Inside a dry tube of 188 mm bore, one of these plates at each end holds two 48 V battery blocks together on two M6 rods, and the front one also carries the switchgear. With the tube's axis as datum, the rods stand 57 mm to each side; the blocks are 186 mm across with an 18 mm cable passage through the middle; four devices are each held by M4 screws 26 mm to each side, at heights of 77, 45, -45 and -74 mm, and a fifth by M4 screws 49 mm to the left at heights of 68 and 16 mm. The devices' feet are 4 mm thick, and their screws 12 mm long. The blocks weigh 13.3 kg together and may pull along the rods at 2 g, and four plates are needed a year.

The plate lies between live cells and switchgear, so it should insulate. Acetal does, and it holds a thread.

It is a flat disc, laser-cut from 10 mm sheet. The ten M4 holes are left out of that cut, then drilled 3.3 mm and tapped: the program draws them at the thread's full 4 mm, which would leave the tap nothing to cut. At 187 mm across it has 0.5 mm all round in the tube, so it also centres the blocks. The 18 mm hole continues their cable passage.

Thickness is set by the M4 screws: through 4 mm feet they take 8 mm of plastic thread, and end 2 mm short of the live blocks. The holes go right through, so no screw longer than 12 mm may go in. The pull is small: 13.3 x 9.81 x 2 = 261 N, or 130 N a rod. Under an 18 mm washer that is 0.6 MPa.

Both ends use the same plate. The rear one leaves its device holes empty, which costs a few minutes of tapping and saves a second drawing.

The part in build123d (millimetres):

```python
"""Battery plate, lying flat with the tube's axis as z.

Seen from the blocks, the front plate has x to the right and y up; the heights named _Z run along y. Its switchgear stands on the face at z = 0.
"""

from collections import namedtuple
from math import radians, tan
from build123d import *

Drilling = namedtuple("Drilling", "at out d depth tap tap_depth sink ream", defaults=(0, 0, 0, False))
Can = namedtuple("Can", "outside bore flange ports screw studs middle anode coil")  # the housing round the plate; studs: how far the rods are off its axis
PORT_THREAD, POWER_THREAD = 11.11, 19.05  # 7/16-20 and 3/4-16 UNF, the studs of wet-mate bulkhead connectors
PITCH = {3: 0.5, 4: 0.7, 5: 0.8, 6: 1, 8: 1.25, 10: 1.5, 12: 1.75, 24: 1.5, PORT_THREAD: 1.27, POWER_THREAD: 1.588}
TAP_DRILL = {3: 2.5, 4: 3.3, 5: 4.2, 6: 5, 8: 6.8, 10: 8.5, 12: 10.2, 24: 22.5, PORT_THREAD: 9.9, POWER_THREAD: 17.5}
CLEAR = {3: 3.4, 4: 4.5, 5: 5.5, 6: 6.6, 8: 9, 10: 11, 12: 13}
DRILL_POINT = 118
UP = (0, 0, 1)
SIDES = (-1, 1)
ON_BASE = (Align.CENTER, Align.CENTER, Align.MIN)


def tapped(at, out, size, depth):
    """A tapped hole, drilled three pitches deeper than its thread."""
    return Drilling(at, out, TAP_DRILL[size], depth + 3 * PITCH[size], size, depth)


def tapped_through(at, out, size, thickness):
    return tapped(at, out, size, thickness + 2 * PITCH[size])


LARGE = Can(220, 188, 22, 45, 5, 57, 76, (0, -76), 30)
PACK_WAY = 18
PLATE_D = 187
PLATE_T = 10
DIODE_Z, CONTACTOR_Z, FUSE_Z, RELAY_Z, SWITCHGEAR_SCREW_Y = 77, 45, -45, -74, 26
PRECHARGE_AT = (-49, 42)  # x and y; this relay stands upright beside the contactor
PRECHARGE_SCREWS = [(PRECHARGE_AT[0], PRECHARGE_AT[1] + s * SWITCHGEAR_SCREW_Y) for s in SIDES]
PLATE_HOLES = [*[Drilling((s * LARGE.studs, 0, PLATE_T), UP, CLEAR[6], PLATE_T + 1) for s in SIDES],
               *[tapped_through((s * SWITCHGEAR_SCREW_Y, z, PLATE_T), UP, 4, PLATE_T) for s in SIDES for z in (DIODE_Z, CONTACTOR_Z, FUSE_Z, RELAY_Z)],
               *[tapped_through((*at, PLATE_T), UP, 4, PLATE_T) for at in PRECHARGE_SCREWS]]


def facing(at, out, across=None):
    """The place whose z axis points along out."""
    return Plane(origin=at, z_dir=out, x_dir=across).location


def disc(d, z0, z1, mode=Mode.ADD):
    with Locations((0, 0, min(z0, z1))):
        Cylinder(d / 2, abs(z1 - z0), align=ON_BASE, mode=mode)


def lathe_cut(*points, mode=Mode.ADD):
    """Revolves an outline of (diameter, z) about z."""
    with BuildSketch(Plane.XZ, mode=Mode.PRIVATE) as outline:
        Polygon(*[(d / 2, z) for d, z in points], align=None)
    revolve(outline.sketch.faces(), Axis.Z, mode=mode)


def drill(holes):
    for hole in holes:
        with BuildPart(mode=Mode.PRIVATE) as cutter:
            lathe_cut((0, 2), (hole.d, 2), (hole.d, -hole.depth), (0, -hole.depth - hole.d / 2 / tan(radians(DRILL_POINT / 2))))
            if hole.tap:
                disc(hole.tap, -hole.tap_depth, 2)
            if hole.sink:
                lathe_cut((0, 0), (hole.sink, 0), (0, -hole.sink / 2))
        add(facing(hole.at, hole.out) * cutter.part, mode=Mode.SUBTRACT)


with BuildPart() as piece:
    with BuildSketch():
        Circle(PLATE_D / 2)
        Circle(PACK_WAY / 2, mode=Mode.SUBTRACT)
    extrude(amount=PLATE_T)
    drill(PLATE_HOLES)

result = piece.part
```
